Ten short axles a year carry the front support wheels of a mobility robot. Each projects from an aluminium strut, 12.7 mm thick, with a 20 mm hole. The wheel's hub is 32 mm wide and turns on two bearings of 17 mm bore and 10 mm width, one at each end. Measured outward from the strut's outer face, the hub begins at 10 mm. The wheel mostly hangs clear of the ground, but in a fall at full speed it takes 10 kN, square to the axle at the hub's middle. It works outdoors, and the wheel must come off without disturbing the strut.

The fall decides everything here. At the strut's face 10 kN acts on a 26 mm lever, and on the 20 mm spigot this gives 260,000 / 785 = 331 MPa. Where the 17 mm journal begins the lever is 16 mm, and the stress is almost the same, 332 MPa. Mild steel would bend, so the axle is turned from 42CrMo4.

A collar of 34 mm diameter bears on the strut's face. The inner end is threaded M16, so a nut and washer clamp the plate against the collar and the joint can't rock. An axle that was round all over would turn with its self-locking nut, so the collar has two flats for a spanner, 30 mm across, over its outer 5 mm. Its inner 3 mm stay round and keep the spanner off the strut. Outside the collar, a 22 mm step touches only the bearing's inner ring and sets the 10 mm offset.

A groove of 12 mm diameter at the hub's outer face takes a retaining clip. With the clip off, the wheel slides free. The groove lies beyond the load, so it doesn't weaken the axle.

For that the journal needs play. The bearings' bores measure 16.992 to 17.000 mm, so a full 17 mm journal would be up to 0.008 mm too thick, and even the usual g6 could be 0.002 mm too thick. The journal therefore measures 16.966 to 16.984 mm (f7) over its plating, which leaves 0.008 to 0.034 mm of play. Bare 42CrMo4 would rust outdoors until the bearings stick, so the axle is zinc-plated. It is baked straight afterwards, because hydrogen from the plating bath can make hardened steel brittle.

The model, in CadQuery:

```python
"""Stub axle."""

import cadquery as cq

PILOT_PLAY = 0.04
JOURNAL_PLAY = 0.025  # the middle of f7, over the zinc plating
LEAD_IN = 0.5
HALF_INCH = 12.7
CASTOR_T = 32
FRONT_OFFSET = 10
CASTOR_BEARING = (17, 35, 10)
STUB_D = 20
STUB_COLLAR = 34
STUB_THREAD = 16
STUB_FLATS = (30, 5)  # across, and along the axle


def disc(d, z0, z1):
    return cq.Workplane("XY", origin=(0, 0, z0)).circle(d / 2).extrude(z1 - z0)


JOURNAL = CASTOR_T + 4
CLIP_D = 12
CLIP_T = 1.3

# z = 0 is the strut's outer face; it bears 10 kN, a fall from full speed, at 330 MPa
thread = disc(STUB_THREAD, -38, 0.5 - HALF_INCH).edges("<Z").chamfer(LEAD_IN)
pilot = disc(STUB_D - PILOT_PLAY, 0.5 - HALF_INCH, 0).edges("<Z").chamfer(LEAD_IN)
collar = disc(STUB_COLLAR, 0, FRONT_OFFSET - 2).edges("<Z or >Z").chamfer(LEAD_IN)
shoulder = disc(22, FRONT_OFFSET - 2, FRONT_OFFSET).edges(">Z").chamfer(LEAD_IN)
journal = (
    disc(CASTOR_BEARING[0] - JOURNAL_PLAY, FRONT_OFFSET, FRONT_OFFSET + JOURNAL)
    .edges(">Z")
    .chamfer(LEAD_IN)
)

clip_groove = (
    cq.Workplane("XY", origin=(0, 0, FRONT_OFFSET + CASTOR_T))
    .circle(STUB_D / 2)
    .circle(CLIP_D / 2)
    .extrude(CLIP_T + 0.05)
)

# a spanner holds the collar here while the nut is turned
across, length = STUB_FLATS
flats = (
    cq.Workplane("XY", origin=(0, 0, FRONT_OFFSET - 2 - length))
    .pushPoints([(0, s * (across / 2 + STUB_COLLAR / 2)) for s in (-1, 1)])
    .rect(2 * STUB_COLLAR, STUB_COLLAR)
    .extrude(length)
)

result = (
    thread.union(pilot)
    .union(collar)
    .union(shoulder)
    .union(journal)
    .cut(clip_groove)
    .cut(flats)
)
```
